Fine chips and coolant must be kept off the drive wedge in the middle of a three-jaw gripper. Design the part that closes the centre of its front face.

Take the body's front face as z = 0, with the gripper's axis as centre. The body offers three M4 threads on a 35 mm circle at 90°, 210° and 330°. Behind the face is a 25 mm opening, from which three 20 mm slots run out at 30°, 150° and 270°. The wedge rises to z = −0.5, where its arms reach 19 mm from the axis. The jaws' tops slide past at z = −0.3. An M5 port in the body's side can feed purge air under the jaw at 150° and so to the wedge.

The customer's fingers stand on the jaws and may rise above the face. With the jaws shut, they begin 23.5 mm from the axis along each slot. No working load acts on the part. Height is limited to 14 mm above the face. Yearly need: 400.

A flat plate is strong enough, since it carries only its screws. I mill it from 6061-T6 flat bar and anodise it black against coolant.

It is 3 mm thick, because an M4 countersunk head needs about 2.2 mm of depth and should end flush. The diameter of 48.5 mm leaves about 1.5 mm of top face between the screw heads and the edge's chamfer.

A full disc would reach 24.25 mm and hit the fingers, which come in to 23.5 mm. Three flats at 21.8 mm, square to the slots, leave them 1.7 mm and still cover the wedge's arms at 19 mm. The underside stays plain, as the jaws pass 0.3 mm below it. The upper edge has a 0.8 mm chamfer.

The plate alone doesn't keep out coolant and fine chips: over each jaw stays a gap 0.3 mm high and 20 mm wide, which lets them in to the wedge. So I pair the plate with purge air: the body's M5 port gets a hose fitting and air from a regulator set to 0.5 to 1 bar, which blows outward through these gaps. The air must be on whenever coolant or chips fly, as without it the gaps stand open. It comes in through the body and under the jaw at 150°, so the plate needs no hole for it.

The model, in CadQuery:

```python
"""Cover."""

import cadquery as cq

JAW_ANGLES = (270, 150, 30)  # jaws 1, 2 and 3
FIXING_ANGLE = 90  # the first of three, midway between the jaws
COVER_D, COVER_FLAT, COVER_T, COVER_CHAMFER = 48.5, 21.8, 3, 0.8
COVER_CIRCLE, COVER_SCREW, COVER_HOLE_D = 35, 4, 4.5
SUNK_HEAD_D = {4: 8.96, 5: 11.2, 8: 17.92}


cover = (
    cq.Workplane("XY")
    .transformed(rotate=(0, 0, JAW_ANGLES[0]))
    .circle(COVER_D / 2)
    .extrude(COVER_T)
    .polarArray(COVER_FLAT + COVER_D / 2, 0, 360, 3)
    .rect(COVER_D, COVER_D)
    .cutBlind(COVER_T)
    .faces(">Z")
    .edges()
    .chamfer(COVER_CHAMFER)
    .faces(">Z")
    .workplane(origin=(0, 0, COVER_T))
    .polarArray(COVER_CIRCLE / 2, FIXING_ANGLE, 360, 3)
    .cskHole(COVER_HOLE_D, SUNK_HEAD_D[COVER_SCREW], 90)
)

result = cover
```
